A crank on a gearmotor raises and lowers a probe carriage by 57 mm in half a turn. The carriage rests on the crank's pin.

- Motor shaft: 6 mm, with a flat 2.5 mm from its axis, 14 mm long to the shaft's end. Torque 0.6 N m, peak 0.8 N m.
- Pin: an unhardened parallel pin, 6 mm m6 × 22, parallel to the shaft, standing out on both sides.
- Along the shaft there are 12.6 mm between the carriage's back and the limit switches behind.
- The crank must come off for service. With the pin straight above the shaft, its fixing must be reachable by a 1.5 mm hexagon key from straight below.
- Indoors, 12 rpm.
- Build rate: 120 a year.

Half of the 57 mm stroke sets the distance from shaft to pin: 28.5 mm. The peak force at the pin is 0.8 / 0.0285 = 28 N. At the section through the shaft bore the bending stress is about 3 MPa, so strength does not set the size. The set screw does.

A width of 14 mm leaves a 4 mm wall beside the 6 mm bore, eight turns of M3 thread. The screw bears on the shaft's flat. It sits on the side away from the pin, so it faces down when the pin is up. A thickness of 9 mm gives the pin a long press seat and leaves 3.6 mm of the axial room free.

The outline is a plain slot shape, milled from C360 brass, which cuts fast and threads cleanly. The pin's hole is 0.02 mm under size for the press fit. Both bores have 0.3 mm lead-ins at each end.

The part in FreeCAD (millimetres):

```python
"""Crank."""

import FreeCAD as App
import Part
from FreeCAD import Vector

UP = Vector(0, 0, 1)
DOWN = Vector(0, 0, -1)
RIGHT = Vector(1, 0, 0)
LEAD_IN = 0.5
PIN_PRESS = 0.02
BUSH_BORE = 6
STROKE = 57
CRANK_R = STROKE / 2
CRANK_W = 14
CRANK_T = 9
CRANK_PIN = (6, 22)


def pegs(d, length, points, way=UP):
    """Cylinders that start at the points and run that way."""
    return [Part.makeCylinder(d / 2, length, Vector(*p), way) for p in points]


def holes(shape, d, depth, points, way=DOWN):
    return shape.cut(pegs(d, depth, points, way))


def lead_ins(shape, d, points, way=DOWN, size=LEAD_IN):
    return shape.cut([Part.makeCone(d / 2 + size, d / 2, size, Vector(*p), way) for p in points])


def shaft_bore(shape, length, set_z, radius):
    """Reamed bore for the motor shaft, with its M3 set screw on +x."""
    shape = holes(shape, BUSH_BORE, length, [(0, 0, length)])
    shape = lead_ins(shape, BUSH_BORE, [(0, 0, length)], size=0.3)
    shape = lead_ins(shape, BUSH_BORE, [(0, 0, 0)], UP, 0.3)
    # 1 mm extra, to run out clear of the round end
    return holes(shape, 3, radius + 1, [(0, 0, set_z)], RIGHT)


def crank_outline():
    r = CRANK_W / 2
    edges = [
        Part.LineSegment(Vector(-CRANK_R, -r, 0), Vector(0, -r, 0)).toShape(),
        Part.Arc(Vector(0, -r, 0), Vector(r, 0, 0), Vector(0, r, 0)).toShape(),
        Part.LineSegment(Vector(0, r, 0), Vector(-CRANK_R, r, 0)).toShape(),
        Part.Arc(Vector(-CRANK_R, r, 0), Vector(-CRANK_R - r, 0, 0), Vector(-CRANK_R, -r, 0)).toShape(),
    ]
    return Part.Face(Part.Wire(edges))


part = crank_outline().extrude(Vector(0, 0, CRANK_T))
part = shaft_bore(part, CRANK_T, CRANK_T / 2, CRANK_W / 2)
part = holes(part, CRANK_PIN[0] - PIN_PRESS, CRANK_T, [(-CRANK_R, 0, CRANK_T)])
part = lead_ins(part, CRANK_PIN[0] - PIN_PRESS, [(-CRANK_R, 0, CRANK_T)], size=0.3)
part = lead_ins(part, CRANK_PIN[0] - PIN_PRESS, [(-CRANK_R, 0, 0)], UP, 0.3)

result = part
Part.show(result)
```
